- Closes the mouth of a small hydraulic cylinder in a knee brace, guides its rod and keeps dirt out.
- Rod: hardened and ground, 7.96 mm, 42 mm of stroke. Oil pressure acts only on the piston's far side; this end is vented.
- Wiper ring: bought, 8 × 12 × 3 mm, to be held at the outer end.
- Cylinder: 16 mm bore in an aluminium block that is 21 mm across at the mouth. The mouth may be opened to 18 mm for a depth of 7 mm.
- Inside, a soft ring of 14 mm strikes the end face at each step, with up to about 0.8 kN.
- Outside, a moving part comes to 1.8 mm from the block's face.
- It must come out for service. -10 to 50 °C.
- Make 300 a year.

No pressure reaches this end, so there is no rod seal: a wiper and a plain bearing are enough. Phosphor bronze runs well on a hardened rod, so bearing and closure are one turned piece.

The rod runs in an 8 mm bore, 5 mm long, with 0.04 mm of play. In front of it a 12 mm recess, 3 mm deep, takes the pressed-in wiper.

The blows of the soft ring push the gland out of the block, so it is screwed in with an M18 × 1 thread. That is the largest the mouth allows, and the fine pitch gives several turns in under 5 mm. The inner face is a flat ring that the soft ring can strike fully. Left dry, the thread could work loose under the blows, and 0.3 of a turn is enough to bring the flange against the moving part. So the thread gets low-strength thread lock when the gland is screwed in; the key can still undo it for service. None may run into the rod's bore, where it would set as well.

The flange is only 1.5 mm thick, because the moving part comes to 1.8 mm. A projecting hexagon wouldn't fit either, so a slot 2 mm wide and 1 mm deep across the face takes the key.

CAD program (OpenSCAD, mm):

```openscad
// Gland.

$fn = 96;

ROD_D = 8;
WIPER_D = 12;
WIPER_T = 3;
GLAND_D = 18;
GLAND_L = 8;
GLAND_FLANGE = 1.5;

r = GLAND_D / 2;

module gland() {  // low-strength thread lock keeps the blows from unscrewing it
    difference() {
        rotate_extrude()
            polygon([
                [WIPER_D / 2, 0], [r + 0.4, 0], [r + 0.6, 0.2], [r + 0.6, GLAND_FLANGE],
                [r - 0.7, GLAND_FLANGE], [r - 0.7, GLAND_FLANGE + 1.6],
                [r, GLAND_FLANGE + 1.6], [r, GLAND_L - 0.7], [r - 0.7, GLAND_L],
                [ROD_D / 2, GLAND_L], [ROD_D / 2, WIPER_T], [WIPER_D / 2, WIPER_T]
            ]);
        cube([GLAND_D + 2, 2, 2], center = true);
    }
}

gland();
```
